- Job: hold the foot of the prop that supports a weight bench's back. One piece is fixed at each of five settings along a sloping spine.
- Datum: the spine's top face. The spine is 80 mm wide, with 12 mm corner radii, so the face is flat for 56 mm.
- The prop's foot is a round bar 20 mm across and 50 mm long over its end caps. It lies across the spine on this face and comes down from above.
- Load: 3.4 kN along the prop, at 19° to the face. That is 3.2 kN down the slope and 1.1 kN into the face.
- The foot must not leave sideways.
- When the back is at its lowest, the 40 mm wide prop lies lengthwise over the piece, its underside 24 mm above the face. It may sink 3 mm under load.
- The back's rails then pass on both sides, 93 mm apart.
- Indoors, with sweat. 50,000 a year.

The foot needs a wall across the slope and a guard at each end. One stamped U of 4 mm mild steel gives all three, and it is welded to the spine along the wall and both ears.

It is 70 mm wide, so 62 mm is left between the ears for the 50 mm foot. The ears are 31 mm long and 21 mm high, and slope down at the open end. They stand over the spine's rounded corners, where the weld fills a gap of up to about 2 mm.

The foot touches the wall 10 mm up, about 7 mm above a 3 mm weld. Even without the ears' help, 3,230 x 7 / (46 x 4² / 6) gives 184 MPa, below the steel's 235 MPa.

The wall drops to 15 mm over its middle 52 mm. At the ears' full height, the folded prop would touch it once it had sunk 3 mm. The inside bend radius is 4 mm, one thickness, so the sheet bends without cracking.

The model, in CadQuery:

```python
"""Catch."""

import cadquery as cq

HEAVY_SHEET = 4
CATCH_W, CATCH_L, CATCH_H, CATCH_WALL_H = 70, 31, 21, 15
CATCH_EAR = [(0, 0), (CATCH_L, 0), (CATCH_L, 5), (CATCH_L - 12, CATCH_H), (0, CATCH_H)]


def channel(width, thickness, radius, flange):
    """A bent U: the web's outer face is y = 0, the flanges point to +y, the bends run along z."""
    inside = (
        cq.Workplane("XY", origin=(0, thickness, 0))
        .box(width - 2 * thickness, CATCH_L, CATCH_H, centered=(True, False, False))
        .edges("|Z and <Y")
        .fillet(radius)
    )
    return (
        cq.Workplane("YZ", origin=(-width / 2, 0, 0))
        .polyline(flange)
        .close()
        .extrude(width)
        .edges(cq.selectors.NearestToPointSelector((0, CATCH_L, 5)))
        .fillet(3)
        .edges(cq.selectors.NearestToPointSelector((0, CATCH_L - 12, CATCH_H)))
        .fillet(18)
        .edges("|Z and <Y")
        .fillet(radius + thickness)
        .cut(inside)
    )


# the wall is low between the ears, so that the folded prop clears it
catch_dip = (
    cq.Workplane("XY", origin=(0, 0, CATCH_WALL_H))
    .box(CATCH_W - 4 * HEAVY_SHEET - 2, HEAVY_SHEET, CATCH_H + 9 - CATCH_WALL_H, centered=(True, False, False))
    .edges("|Y and <Z")
    .fillet(3)
)

result = channel(CATCH_W, HEAVY_SHEET, HEAVY_SHEET, CATCH_EAR).cut(catch_dip)
```
